Two identical reduction gears run in series in each boot of a toy robot, so one design does both jobs. Each turns freely on a fixed 2 mm steel pin, greased for life.

All teeth are module 0.5 at 20°. On the input side the gear meshes with a 10-tooth pinion, profile shift +0.3, on a centre distance of 12 mm. On the output side it drives a 38-tooth gear, shift −0.3 and 2.5 mm wide, also at 12 mm.

Along the pin, measured from the gear's output end, the driven gear's teeth lie between 0.3 and 3.0 mm in either position. The driving pinion covers 3.8 to 6.3 mm. Shoulders on the housing stand 0.2 mm before the output end and 6.75 mm after it.

With the motor stalled, the slower gear carries 29 N mm. The faster one runs at about 2,100 rpm. At four per toy we need 240,000 a year.

The centre distances settle the teeth. At module 0.5, 12 mm needs 48 teeth in a pair, so the input wheel has 38 and the output pinion 10. Their shifts mirror those of their partners: −0.3 on the wheel, +0.3 on the pinion, which also thickens the pinion's weak roots.

I mould both in one piece of acetal, so no press fit has to carry the torque. At stall the pinion's teeth see 29 / 2.5 = 11.6 N. Over 2.5 mm of width that is about 33 MPa, roughly half of what acetal bears. That margin needs rounded roots: sharp ones would concentrate the stress, and repeated stalls could start cracks there. So the roots of all teeth have a radius of 0.2 mm, which still clears the partners' tips.

The pinion is 3.8 mm wide to cover its partner in both positions, and the wheel is 2.5 mm wide. The 2.1 mm bore leaves almost 1 mm of material under the pinion's teeth.

A recess 1 mm deep thins the wheel's web so that it shrinks evenly. Three gates on that free face keep the wheel round. A small raised hub, 0.25 mm high, takes the end thrust in place of the teeth.

The part in CadQuery (millimetres):

```python
"""Cluster gear. Wheel and pinion in one."""

import math
import cadquery as cq

PLAY = 0.2  # between moulded pieces that move
MODULE, SHIFT, BACKLASH = 0.5, 0.3, 0.08
ROOT_ROUND = 0.2  # radius at the roots of the teeth, against cracks
PINION = 10
WHEEL = 38
GEAR_FACE, PINION_FACE, GEAR_HUB, AXLE = 2.5, 3.8, 3.8, 2
GEAR_BORE = AXLE + PLAY / 2


def tan(degrees):
    return math.tan(math.radians(degrees))


def polar(radius, degrees):
    return radius * math.cos(math.radians(degrees)), radius * math.sin(math.radians(degrees))


def gear(teeth, shift, start, end):
    """Involute teeth of 20 degrees along X, one of them on +Y."""
    pitch = MODULE * teeth / 2
    base, tip, root = pitch * math.cos(math.radians(20)), pitch + MODULE * (0.95 + shift), pitch - MODULE * (1.25 - shift)
    middle = (base + tip) / 2

    def involute(r):
        a = math.acos(min(base / r, 1))
        return math.degrees(math.tan(a) - a)

    def half(r):
        width = MODULE * (math.pi / 2 + 2 * shift * tan(20)) - BACKLASH
        return math.degrees(width / (2 * pitch)) + involute(pitch) - involute(r)

    outline = cq.Workplane("YZ", origin=(start, 0, 0)).moveTo(*polar(root, half(base) - 360 / teeth))
    for k in range(teeth):
        at = 360 * k / teeth
        outline = (
            outline.lineTo(*polar(root, at - half(base)))
            .lineTo(*polar(base, at - half(base)))
            .threePointArc(polar(middle, at - half(middle)), polar(tip, at - half(tip)))
            .lineTo(*polar(tip, at + half(tip)))
            .threePointArc(polar(middle, at + half(middle)), polar(base, at + half(base)))
            .lineTo(*polar(root, at + half(base)))
        )
    return (
        outline.close()
        .extrude(end - start)
        .edges("|X")
        .filter(lambda edge: math.hypot(edge.Center().y, edge.Center().z) < root + 0.01)
        .fillet(ROOT_ROUND)
    )


def dish(face, floor, teeth):
    """The recess that thins a wheel's web between hub and rim."""
    hub, rim = GEAR_HUB / 2 + 0.3, (MODULE * teeth - 4.6) / 2
    return (
        cq.Workplane("XY")
        .polyline([(floor, hub), (floor, rim), (face, rim + (face - floor) * tan(3)), (face, hub)])
        .close()
        .revolve(360, (0, 0, 0), (1, 0, 0))
    )


top = PINION_FACE + GEAR_FACE
hub = cq.Workplane("YZ", origin=(top, 0, 0)).circle(GEAR_HUB / 2).extrude(0.25)
cluster = (
    gear(WHEEL, -SHIFT, PINION_FACE, top)
    .union(gear(PINION, SHIFT, 0, PINION_FACE))
    .cut(dish(top, top - 1, WHEEL))
    .union(hub)
)

# Chamfered at the end that meets the pin.
result = cluster.faces("<X").workplane(origin=(0, 0, 0)).cskHole(GEAR_BORE, GEAR_BORE + 2 * 0.3, 90)
```
